The operating keys of a feeding robot sit sunk in its cabinet door, where passing cattle and tools cannot knock them. Design the sunk holder. The door is 3 mm sheet with a 380 × 272 mm opening, whose centre is the datum. Four M5 screws pass the door at ±208 mm across and ±122 mm up and down. The holder takes 24 switches with 22 mm necks and 30 mm heads, except the main switch, whose head is 64 mm square and stands 32 mm proud, and one M12 socket at 166 mm right and 116 mm down. Gloved fingers must reach each key. Behind the door, another unit begins 259 mm to the left. Key presses are the only load. Rain and a hose reach the front. One per vehicle, 40 a year.

A shallow tray folded from 3 mm S235 suits 40 a year. Its corners are welded shut and it is screwed to the door in a bead of sealant, all round the opening; it takes both to keep water out of the cabinet. Inside it measures 380 × 272 mm, the same as the door's opening, so no lip stops dirt from being hosed off the bottom wall. The flanges' bends leave a groove 6 mm deep behind the door's left and right edges, which the sealant must fill.

Walls no longer than the floor's bends would end 4.2 mm apart at each corner, too wide a gap to weld well in 3 mm sheet. Above those bends each wall, with its flange if it has one, therefore runs on by 2.9 mm at both ends, which brings the inner edges to 0.14 mm from each other. Each corner keeps two small openings: a hole at its foot, where the bends end, 3 mm high and up to 4.2 wide, which the weld must fill, and the end of the flange's groove, which the sealant must fill.

The floor's front face lies 35 mm behind the door's. The tallest switch stands 32 mm, so no switch projects.

The switches sit in four rows of six at 59 mm pitch. Between 30 mm heads that leaves 29 mm, room for a gloved finger, and 12 beside the main switch. The holes are 22.5 mm, the standard size for these switches, and the socket's is 12.5 mm in the lower right corner.

Only the left and right walls turn outwards into flanges, which lie on the back of the door. They reach 220 mm from the centre, well short of the neighbour at 259, and hold the four 5.5 mm screw holes. The top and bottom walls end plain, which saves two bends.

The part in FreeCAD (millimetres):

```python
"""Key tray. The origin lies on the back of its floor, 38 mm straight behind the centre of the opening in the door's front; x points right, y up and z out of the door."""

import math
import FreeCAD as App
import Part
from FreeCAD import Vector

CAB_T = 3
TRAY_DEEP = 35
CORNER_RUN = 2.9  # each wall runs on so far past the ends of the floor's bends, to leave a narrow gap for the corner's weld
KEY_BAY = (380, 272)
KEY_PITCH = 59
KEY_HOLE = 22.5
PENDANT_SOCKET = (166, -116)
KEY_SCREWS = [(u, v) for u in (-208, 208) for v in (-122, 122)]
KEY_ROWS = ("SBSYRM", "SGGRWW", "GGGRBW", "RRGRYW")  # selector, blue, yellow, red, green, white, main switch
CLEAR = {3: 3.4, 5: 5.5, 6: 6.6, 8: 9, 10: 11, 12: 13.5, 14: 15.5, 16: 17.5, 20: 22}
Z = Vector(0, 0, 1)
XZ = App.Rotation(Vector(1, 0, 0), 90)
YZ = App.Rotation(Vector(0, 0, 1), 90) * XZ


def bores(d, places, depth):
    """Cylinders for holes, down the z of each place."""
    return [Part.makeCylinder(d / 2, depth, Vector(x, y, z - depth)) for x, y, z in places]


def rounded(corners):
    """A face in XY from (point, radius) corners; radius 0 leaves a corner sharp."""
    bends = []
    for i, (p, r) in enumerate(corners):
        if r == 0:
            bends.append((p, p, p))
            continue
        u = (corners[i - 1][0] - p).normalize()
        v = (corners[(i + 1) % len(corners)][0] - p).normalize()
        angle = u.getAngle(v) / 2
        start = p + u * (r / math.tan(angle))
        middle = p + (u + v).normalize() * (r / math.sin(angle) - r)
        end = p + v * (r / math.tan(angle))
        bends.append((start, middle, end))
    edges = []
    for (p, r), (start, middle, end), following in zip(corners, bends, bends[1:] + bends[:1]):
        if r > 0:
            edges.append(Part.Arc(start, middle, end).toShape())
        edges.append(Part.LineSegment(end, following[0]).toShape())
    return Part.Face(Part.Wire(edges))


def folded(points, t, radius):
    """The section of a bent sheet: one face follows the points, and the metal lies to their left."""
    line = [Vector(x, y, 0) for x, y in points]
    ways = [(b - a).normalize() for a, b in zip(line, line[1:])]
    left = [Z.cross(way) for way in ways]
    other = [p + (a + b) * (t / (1 + a.dot(b))) for p, a, b in zip(line, left[:1] + left, left + left[-1:])]
    turns = [a.cross(b).z > 0 for a, b in zip(ways, ways[1:])]
    line_radii = [0] + [radius + t if turn else radius for turn in turns] + [0]
    other_radii = [0] + [radius if turn else radius + t for turn in turns] + [0]
    return rounded(list(zip(line, line_radii)) + list(zip(other, other_radii))[::-1])


def channel(width, lip, t):
    """A U whose back lies on 0 and whose lips point to the side of lip's sign."""
    points = [(-width / 2, lip), (-width / 2, 0), (width / 2, 0), (width / 2, lip)]
    return folded(points if lip > 0 else points[::-1], t, t)


def extrude_both(face, rotation, amount):
    """The section, extruded by amount each way and turned into its plane."""
    solid = face.translated(Vector(0, 0, -amount)).extrude(Vector(0, 0, 2 * amount))
    return solid.transformed(App.Placement(Vector(0, 0, 0), rotation).toMatrix())


def keys(kinds):
    return [((column - 2.5) * KEY_PITCH, (1.5 - row) * KEY_PITCH) for row, line in enumerate(KEY_ROWS) for column, kind in enumerate(line) if kind in kinds]


def make_key_tray():
    w, h = KEY_BAY[0] / 2 + CAB_T, KEY_BAY[1] / 2 + CAB_T
    half = [(w, 0), (w, TRAY_DEEP - CAB_T), (w + 27, TRAY_DEEP - CAB_T)]
    side = [(w, 2 * CAB_T), *half[1:]]  # a side wall and its flange, above the floor's bend
    part = extrude_both(folded([(-u, z) for u, z in half[::-1]] + half, CAB_T, CAB_T), XZ, h - 2 * CAB_T)
    walls = [extrude_both(channel(2 * h, TRAY_DEEP, CAB_T), YZ, w - 2 * CAB_T)]
    for wall in (side, [(-u, z) for u, z in side[::-1]]):
        walls.append(extrude_both(folded(wall, CAB_T, CAB_T), XZ, h - 2 * CAB_T + CORNER_RUN))
    run = w - 2 * CAB_T + CORNER_RUN
    for y in (-h, h - CAB_T):  # the top and bottom walls, above the floor's bends
        walls.append(Part.makeBox(2 * run, CAB_T, TRAY_DEEP - 2 * CAB_T, Vector(-run, y, 2 * CAB_T)))
    part = part.multiFuse(walls).removeSplitter()
    holes = bores(KEY_HOLE, [(*p, CAB_T) for p in keys("SBYRGWM")], CAB_T)  # IEC 60947-5-1, 22 mm
    holes += bores(12.5, [(*PENDANT_SOCKET, CAB_T)], CAB_T)
    holes += bores(CLEAR[5], [(*p, TRAY_DEEP) for p in KEY_SCREWS], CAB_T)
    return part.cut(holes)


result = make_key_tray()
Part.show(result)
```
